Axle for a cutting wheel in a hand-held pipe cutter. The wheel turns; the axle must stay still, because the iron casting round it would wear.

Dimensions are from the floor of a slot in the casting's near face, 13 mm wide and 2 mm deep:

- a 10.00 mm hole runs from the floor to the far face, at 37 mm, with a 0.5 mm chamfer at the floor;
- the wheel's pocket lies from 7.5 to 27.5 mm;
- the wheel's hub is 19.9 mm wide with a 10 mm bore, and puts up to 5.8 kN on the axle.

A fitter must be able to change the wheel in a trench with a pocket screwdriver. The retainer available is a round wire ring for a 10 mm shaft, wire 0.8 mm. We need 8,000 a year for outdoor use.

The axle needs a hard skin for the wheel and a tough core for bending. Case-hardening steel 16MnCr5 gives both, at 60 HRC on the surface. At 8,000 a year the head is cold formed rather than turned from thick bar, its flats are trimmed, and the shank is ground to 9.95 mm.

With supports 28.5 mm apart and the load spread over the hub, the bending moment is 5,800 x (28.5 / 4 - 18.9 / 8) = 27.6 N m, or about 290 MPa.

The head is 16 mm across and 3 mm high, with flats 12.5 mm apart. They lie in the 13 mm slot and stop the pin turning. The 0.4 mm radius under the head sits inside the hole's chamfer.

A groove 1 mm wide and 9.2 mm in diameter is centred at 37.7 mm, just outside the far face. The ring there has 0.4 mm of end play and can be prised off. The end is chamfered to start the pin and the ring.

The part in CadQuery (millimetres):

```python
"""Wheel pin."""

import cadquery as cq

BREAK = 0.5
PIN_D = 10  # the casting's hole and the wheel's bore
PAD_HALF = 19.5
SEAT_DEPTH = 2
AXLE_D = PIN_D - 0.05
HEAD_D, HEAD_AF, HEAD_H, HEAD_R = 16, 12.5, 3, 0.4
RING_GROOVE_W = 1  # the groove is half round, to suit the wire, but drawn square
RING_GROOVE_D = 9.2
RING_Z = 2 * PAD_HALF - SEAT_DEPTH + 0.7
AXLE_L = RING_Z + 1.8

head = (
    cq.Workplane("XY")
    .circle(HEAD_D / 2)
    .extrude(-HEAD_H)
    .intersect(cq.Workplane("XY").rect(HEAD_AF, HEAD_D + 1).extrude(-HEAD_H))
)
axle = cq.Workplane("XY").circle(AXLE_D / 2).extrude(AXLE_L)
ring_groove = (
    cq.Workplane("XY", origin=(0, 0, RING_Z))
    .circle(PIN_D)
    .circle(RING_GROOVE_D / 2)
    .extrude(RING_GROOVE_W / 2, both=True)
)

pin = (
    head.union(axle)
    .faces(">Z")
    .edges()
    .chamfer(BREAK)
    .edges(cq.selectors.NearestToPointSelector((0, 0, 0)))
    .fillet(HEAD_R)
    .cut(ring_groove)
)

result = pin
```
